- Clear shutter over one fuse link in the front of a 690 V switch. It shows the link and keeps fingers out.
- Slid up 8 mm by thumb, it must let a voltage probe reach the link's lower grip lug, at y −23.5. Shut, it must leave no way in.
- Datum: y from the switch's middle, z from its mounting plane; mm.
- Its seat in the front is 28 wide, with its floor at z 78.2 and the front face at z 80. It is open at the lower end (y −54) and closed at y 30.
- Under the seat is a well 25.6 wide, from y −50 to 30. Its side walls end at z 70. Small ribs on them at y 6.8 stand 0.5 into the well. A post closes the seat's floor at y −31.5. From y 15.5 to 30 a snapped-in cover, its face at z 77.8, closes the well; the window must keep it from lifting out.
- It is fitted from the front without tools.
- 60,000 a year.

It must be clear, insulating and springy enough to snap in, so it is moulded in flame-retardant polycarbonate and polished.

The pane is 27.6 mm wide and 1.6 mm thick, just below the front face. It ends at y 22, so the seat's end at y 30 stops it after exactly 8 mm.

A 4.2 mm probe hole stands at y −31.5. Shut, it lies over the post; slid up, it comes to y −23.5, over the lug. A raised ring guides the probe.

Four legs reach down the well and hook 0.45 mm under its side walls. The lower pair meets the well's end when the window is shut. The upper pair has to spring past the small ribs, which gives a click and keeps the window from drifting open.

Notches in the pane above the hooks let the mould form the barbs without slides. A raised tab gives the thumb a hold.

The part in FreeCAD (millimetres):

```python
"""Window."""

import math

import FreeCAD as App
import Part
from FreeCAD import Vector

LID_END = -54
WELL_W = 25.6
WELL_Y = (-50, 30)
FRAME_Z = 70
CROSS_Y = (-31.5, 20.9)
WINDOW_W, WINDOW_T, WINDOW_Z, WINDOW_TRAVEL, TEST_D = 27.6, 1.6, 78.2, 8, 4.2  # slid up, the test hole lies over the lower lug
WINDOW_END = WELL_Y[1] - WINDOW_TRAVEL
LEG_Y, LEG_L = (-47.4, 3.5), 5
KEEPER_Y = 15.5
UP = Vector(0, 0, 1)


def outline(width, y, z, x, r):
    """A rounded rectangle about x, from y[0] to y[1], at height z."""
    x0, x1 = x - width / 2, x + width / 2
    y0, y1 = y
    return Part.Wire([
        Part.makeLine(Vector(x0 + r, y0, z), Vector(x1 - r, y0, z)),
        Part.makeCircle(r, Vector(x1 - r, y0 + r, z), UP, 270, 360),
        Part.makeLine(Vector(x1, y0 + r, z), Vector(x1, y1 - r, z)),
        Part.makeCircle(r, Vector(x1 - r, y1 - r, z), UP, 0, 90),
        Part.makeLine(Vector(x1 - r, y1, z), Vector(x0 + r, y1, z)),
        Part.makeCircle(r, Vector(x0 + r, y1 - r, z), UP, 90, 180),
        Part.makeLine(Vector(x0, y1 - r, z), Vector(x0, y0 + r, z)),
        Part.makeCircle(r, Vector(x0 + r, y0 + r, z), UP, 180, 270),
    ])


def pad(width, y, start, end, x, r, draft):
    """A rounded pad from start up to end, narrowing by the draft."""
    inset = (end - start) * math.tan(math.radians(draft))
    low = outline(width, y, start, x, r)
    high = outline(width - 2 * inset, (y[0] + inset, y[1] - inset), end, x, r - inset)
    return Part.makeLoft([low, high], True, True)


def boss(d, start, end, at, draft):
    """A round boss from start to end, up or down, narrowing by the draft."""
    height = abs(end - start)
    inset = height * math.tan(math.radians(draft))
    return Part.makeCone(d / 2, d / 2 - inset, height, Vector(at[0], at[1], start), Vector(0, 0, end - start))


top, x, barb, test = WINDOW_Z + WINDOW_T, WELL_W / 2, 0.45, (0, CROSS_Y[0])
plate = outline(WINDOW_W, (LID_END + 0.5, WINDOW_END), WINDOW_Z, 0, 0.8)
window = Part.Face(plate).extrude(Vector(0, 0, WINDOW_T))

notches, legs = [], []
for y in LEG_Y:  # legs that hook under the walls of the well, each below a notch
    for side in (1, -1):
        notches.append(Part.makeBox(4, LEG_L + 1, WINDOW_T, Vector(side * (x + 1.7) - 2, y - LEG_L / 2 - 0.5, WINDOW_Z)))
        profile = [(x - 1.5, WINDOW_Z), (x - 1.2, FRAME_Z - 2.2), (x - 0.4, FRAME_Z - 2.2), (x + barb, FRAME_Z - 0.5), (x + barb, FRAME_Z - 0.1),
                   (x - 0.2, FRAME_Z - 0.1), (x - 0.3, WINDOW_Z)]
        points = [Vector(side * u, y - LEG_L / 2, z) for u, z in profile]
        legs.append(Part.Face(Part.makePolygon(points + points[:1])).extrude(Vector(0, LEG_L, 0)))
window = window.cut(notches).multiFuse(legs)

window = window.fuse(boss(9.5, top, top + 1, test, 10))
window = window.cut(boss(6.5, top + 1, top, test, 10))
window = window.cut(Part.makeCylinder(TEST_D / 2, WINDOW_T, Vector(test[0], test[1], WINDOW_Z)))
window = window.fuse(pad(7, (-47, -35), top, top + 1, 7.4, 1.5, 10))  # thumb tab
window = window.cut(boss(5, top + 1, top, (7.4, -38.5), 10))
window = window.fuse(pad(5, (-49.5, -41.5), top, top + 0.8, -7.8, 1.5, 10))
window = window.multiFuse([boss(2.5, top, top + 0.8, at, 10) for at in [(0, LID_END + 2.5), (-7.5, KEEPER_Y - 1)]])

result = window.removeSplitter()
Part.show(result)
```
